A lift carriage with two bronze bushes, 10 H7 in bore and 20 mm long, slides 155 mm up and down a pair of these upright rods at 8 mm/s, in the dry, warm base of a furnace. Each rod stands between two plates whose faces are 181 mm apart, in 10 H7 seats 3 mm deep, and is held by an M5 screw at each end that reaches 9 mm into it above and 13 below. The drive pushes the carriage with up to 210 N, 28 mm off the plane of the rods, so each rod takes a bending moment of 2,940 N mm; the yearly need is 800.

Length is the first thing to settle: 181 mm between the faces plus two 3 mm seats makes 187.

For the diameter I take 9.96 mm to h7. In a 10 H7 bush that leaves at least 0.04 mm of play, so the carriage still slides if the pair isn't quite parallel. Bending stress is at most 2,940 / 91 = 32 MPa, at the threaded end, far below yield.

Stainless 303 cuts cleanly and won't rust where oil from the bushes runs thin. The rod starts as bright bar, is cut and tapped M5 at both ends, and is then ground centreless for size and finish. A plain cylinder with no shoulder is what that grinding wants; the seats locate the ends instead.

The threads are 15 mm deep, 2 more than the longer screw needs. A 0.4 mm chamfer leads each end into seat and bush.

The part in CadQuery (millimetres):

```python
"""Guide rod."""

import cadquery as cq

PITCH = {3: 0.5, 4: 0.7, 5: 0.8, 6: 1.0}
END_THREAD = 15
BREAK = 0.4
CLOSE_FIT = 0.04  # off the shaft
DECK_TOP = 225
DECK_T = 10
DECK_Z = DECK_TOP - DECK_T
DRIVE_Z = 24
DRIVE_T = 10
DRIVE_TOP = DRIVE_Z + DRIVE_T
ROD_D = 10
ROD_SEAT = 3
STAY_L = DECK_Z - DRIVE_TOP


def blind_thread(body, end, size, depth):
    body = body.faces(end).workplane().hole(size, depth)
    return body.faces(end).workplane().hole(size - PITCH[size], depth + 2 * PITCH[size])


d = ROD_D - CLOSE_FIT
length = STAY_L + 2 * ROD_SEAT
size = 5

bar = (
    cq.Workplane("XY")
    .circle(d / 2)
    .extrude(length)
    .faces("<Z or >Z")
    .edges()
    .chamfer(BREAK)
)
bar = blind_thread(bar, "<Z", size, END_THREAD)
bar = blind_thread(bar, ">Z", size, END_THREAD)

result = bar
```
